- Tilts one of two shafts that press a vacuum gate shut. Datum: the pivot axis, midway between the levers; x outward, +y toward the seat.
- Shaft: 42.95 tail at x = 166, down to height -44. It brings 6.2 kN at height 167 and about 600 N m of twist, and must be removable upward.
- Pivot roller, 25 bore, 25 wide, from x = 204: 18.7 kN.
- Cam roller, 52 across, x = 179 to 204, rises along y = 0 from height -107 to -83. It must tilt the lever 2.3°, hold it, and draw it back; 12.5 kN.
- Tie plate behind, front face at y = 27, to x = 145; M10 threads at x = 136, heights 0 and -30.
- Lift spring, 30 across, pushes up at x = 119; its top is at height -42.
- Frame face at x = 205 keeps it level.
- Bellows collar, 73 across, lies on the lever's top at height 15, held down by the shaft's shoulder.
- Housing: front panel at y = -41, cylinder's side at x = 97, and floor at height -141 while the gate is open.
- 60 a year, and 60 mirrored.

Cam, pivot and shaft seat must stay true to each other, so they are one piece of 20MnCr5, milled from a block, with the cam case hardened and cam, trunnion and seat ground.

The cam is a closed groove through a 23 mm leg: one flank clamps, the other pulls back. It is 52.6 wide for the 52 mm roller. A steep arc takes up free travel, a flat one of R70 does the squeezing, and a dwell pointing at the pivot holds. Beside its flanks the leg keeps about 6 mm at the thinnest.

The pivot roller sits on a 25 mm trunnion that is one piece with the lever. At its root, 18.7 kN x 13.5 mm gives 165 MPa nominal, so the root has a 1 mm fillet, cleared by a shim.

The shaft's seat is slit 2 mm wide and closed by two M10 screws into the tie, which grips without a cross hole in the shaft. Two 4 mm holes, 142 apart, take guide pads, and a grease way feeds the roller.

CAD program (CadQuery, mm):

```python
"""Right lever. About the pivot, midway between the levers."""

import math
import cadquery as cq

LEFT = (-1, 0, 0)
BACK = (0, 1, 0)
CORE = {3: 2.5, 4: 3.3, 5: 4.2, 6: 5, 8: 6.8, 10: 8.5}
CLEARANCE = {3: 3.4, 4: 4.5, 5: 5.5, 6: 6.6, 8: 9, 10: 11}
CBORE_D = {6: 11, 10: 17.5}
CBORE_H = {6: 6.5, 10: 10.5}
TAP_DEPTH = {3: 8, 4: 10, 5: 10, 8: 16}
POINT = 0.3  # a drill's point, in diameters
PLAY = 0.05
BREAK = 0.5
UNDERSIZE = 0.02  # of the trunnion, against the roller's bore
SLOT_Z = 115
LIFT, CAM_RISE, TILT = 58, 24, 2.3
GATE_ARM, CAM_ARM = 167, 83  # from the pivot up to the gate, and down to the cam rollers when it is clamped
GATE_Z = SLOT_Z - LIFT
PIVOT_Z = GATE_Z - GATE_ARM
SHAFT_X = 166
TAIL_D = 43
BOTTOM_Z, BOTTOM_T = -259, 8
FLOOR_Z = BOTTOM_Z + BOTTOM_T
ROLLER_D = 52
ROLLER_BORE = 25
ROLLER_W = 25
PIN_D = ROLLER_BORE - UNDERSIZE
PIN_SHORT = 0.3
SHIM_T = 1
GREASE_D = 2.5
NIPPLE_TAP = 8
LEVER_IN_X, LEG_X, LEVER_X, LEVER_W, LEVER_TOP, CHEEK_BOTTOM, LEVER_R = 100, 180, 203, 72, 15, -45, 6.5
SHAFT_SEAT_H, SHAFT_SEAT_ROOT, SLIT_W, CLAMP_X, CLAMP_ZS = 68, 2, 2, 136, (0, -30)
TIE_X = 145
TIE_Y = 27
TIE_ROOT = 2
CAM_DWELL, CAM_SPARE = 0.5, 1  # of the roller's path, before and after the stroke's end
SQUEEZE_R, SQUEEZE_ANGLE = 70, 7.5  # the flat arc of that path, on which the seal is squeezed
CAM_PLAY = 0.6  # all on the side that doesn't clamp; the lift springs centre the rollers in the grooves' lower ends
LEVER_NIPPLE_X, TOE_RELIEF = 195, 2.5  # the toe is cut back, as it swings toward the front panel
PAD_STEM_D = 4
PAD_STEM_L = 6
PAD_Y = -30
PAD_ZS = (9, -133)
ROLLER_X = LEVER_X + SHIM_T
CAP_X = ROLLER_X + ROLLER_W
CROSS_Z = FLOOR_Z + 2
LEG_BOTTOM = CROSS_Z - PIVOT_Z
SPRING_X = 119
SPRING_SEAT_D, SPRING_SEAT_H = 31, 3


def drilled(place, way, d, depth):
    """The cut of a drill, with its point."""
    tool = (
        cq.Workplane("XZ")
        .polyline([(0, 0), (d / 2, 0), (d / 2, depth), (0, depth + POINT * d)])
        .close()
        .revolve(360, (0, 0, 0), (0, 1, 0))
    )
    return tool.val().moved(cq.Plane(origin=place, normal=way).location)


def lever_blank():
    """A cheek for the shaft, and a leg for the cam."""
    return (
        cq.Workplane("XZ")
        .polyline([
            (LEVER_IN_X, LEVER_TOP), (LEVER_IN_X, CHEEK_BOTTOM), (LEG_X, CHEEK_BOTTOM),
            (LEG_X, LEG_BOTTOM), (LEVER_X, LEG_BOTTOM), (LEVER_X, LEVER_TOP),
        ])
        .close()
        .extrude(LEVER_W / 2, both=True)
        .edges(cq.selectors.NearestToPointSelector((LEG_X, 0, CHEEK_BOTTOM)))
        .fillet(LEVER_R)
    )


def cam_groove():
    """A closed groove: one flank clamps, the other draws the gate off its seat. A steep arc and a flat one lead into a dwell that points at the pivot."""
    slant = math.radians(TILT) + CAM_PLAY / 2 / CAM_ARM

    def dwell(arm):
        return arm * math.sin(slant), -arm * math.cos(slant)

    def flat(angle):
        y, z = dwell(CAM_ARM + CAM_DWELL)
        turn = slant - math.radians(angle)
        return (
            y + SQUEEZE_R * (math.cos(turn) - math.cos(slant)),
            z + SQUEEZE_R * (math.sin(turn) - math.sin(slant)),
        )

    return (
        cq.Workplane("YZ", origin=(LEG_X, 0, 0))
        .moveTo(*dwell(CAM_ARM - CAM_SPARE))
        .lineTo(*dwell(CAM_ARM + CAM_DWELL))
        .threePointArc(flat(SQUEEZE_ANGLE / 2), flat(SQUEEZE_ANGLE))
        .tangentArcPoint((0, (CAM_PLAY - PLAY) / 2 - CAM_ARM - CAM_RISE), relative=False)
        .offset2D((ROLLER_D + CAM_PLAY) / 2)
        .extrude(LEVER_X - LEG_X)
    )


end = CAP_X - PIN_SHORT
toe = (
    cq.Workplane("YZ", origin=(LEG_X, 0, 0))
    .polyline([(-LEVER_W / 2, -CAM_ARM), (-LEVER_W / 2, LEG_BOTTOM), (TOE_RELIEF - LEVER_W / 2, LEG_BOTTOM)])
    .close()
    .extrude(LEVER_X - LEG_X)
)
part = lever_blank().cut(cam_groove()).cut(toe)

# The pivot roller's trunnion, with its grease way
trunnion = cq.Workplane("YZ", origin=(LEVER_X, 0, 0)).circle(PIN_D / 2).extrude(end - LEVER_X)
part = (
    part.union(trunnion)
    .edges(cq.selectors.NearestToPointSelector((LEVER_X, 0, 0)))
    .fillet(SHIM_T)
    .faces(">X")
    .edges()
    .chamfer(BREAK)
)
part = (
    part.cut(cq.Workplane("YZ", origin=(end, 0, 0)).circle(5 / 2).extrude(-TAP_DEPTH[5]))  # M5
    .cut(drilled((end, 0, 0), LEFT, CORE[5], end - LEVER_NIPPLE_X))
    .cut(cq.Workplane("XY", origin=(ROLLER_X + ROLLER_W / 2, 0, 0)).circle(GREASE_D / 2).extrude(PIN_D))
)

# An M6 thread for a grease nipple, and its way to the middle
nipple = (LEVER_NIPPLE_X, -LEVER_W / 2, 0)
part = (
    part.cut(cq.Workplane("XZ", origin=nipple).circle(6 / 2).extrude(-NIPPLE_TAP))
    .cut(drilled(nipple, BACK, CORE[6], CORE[6] / 2 + LEVER_W / 2))
)

# The shaft's seat is slit; two screws draw it shut against the tie, which lies in a step behind
seat = (
    cq.Workplane("XY", origin=(SHAFT_X, 0, LEVER_TOP))
    .circle(TAIL_D / 2)
    .extrude(-SHAFT_SEAT_H)
    .faces("<Z")
    .edges()
    .fillet(SHAFT_SEAT_ROOT)
)
part = part.cut(seat).faces(">Z").edges("%CIRCLE").chamfer(BREAK)
slit = (
    cq.Workplane("XY", origin=(0, 0, LEVER_TOP))
    .rect(2 * SHAFT_X, SLIT_W)
    .extrude(CHEEK_BOTTOM - LEVER_TOP)
)
step = (
    cq.Workplane("XY", origin=(0, TIE_Y + LEVER_W / 2, LEVER_TOP))
    .rect(2 * (TIE_X + TIE_ROOT), LEVER_W)
    .extrude(CHEEK_BOTTOM - LEVER_TOP)
    .edges("|Z")
    .fillet(TIE_ROOT)
)
part = part.cut(slit).cut(step)

clamps = cq.Workplane("XZ", origin=(0, -LEVER_W / 2, 0)).pushPoints([(CLAMP_X, z) for z in CLAMP_ZS])
part = (
    part.cut(clamps.circle(CBORE_D[10] / 2).extrude(-CBORE_H[10]))
    .cut(clamps.circle(CLEARANCE[10] / 2).extrude(-LEVER_W))
    .cut(cq.Workplane("XY", origin=(SPRING_X, 0, CHEEK_BOTTOM)).circle(SPRING_SEAT_D / 2).extrude(SPRING_SEAT_H))
)
for z in PAD_ZS:
    part = part.cut(drilled((LEVER_X, PAD_Y, z), LEFT, PAD_STEM_D, PAD_STEM_L + 2 * BREAK))

result = part
```
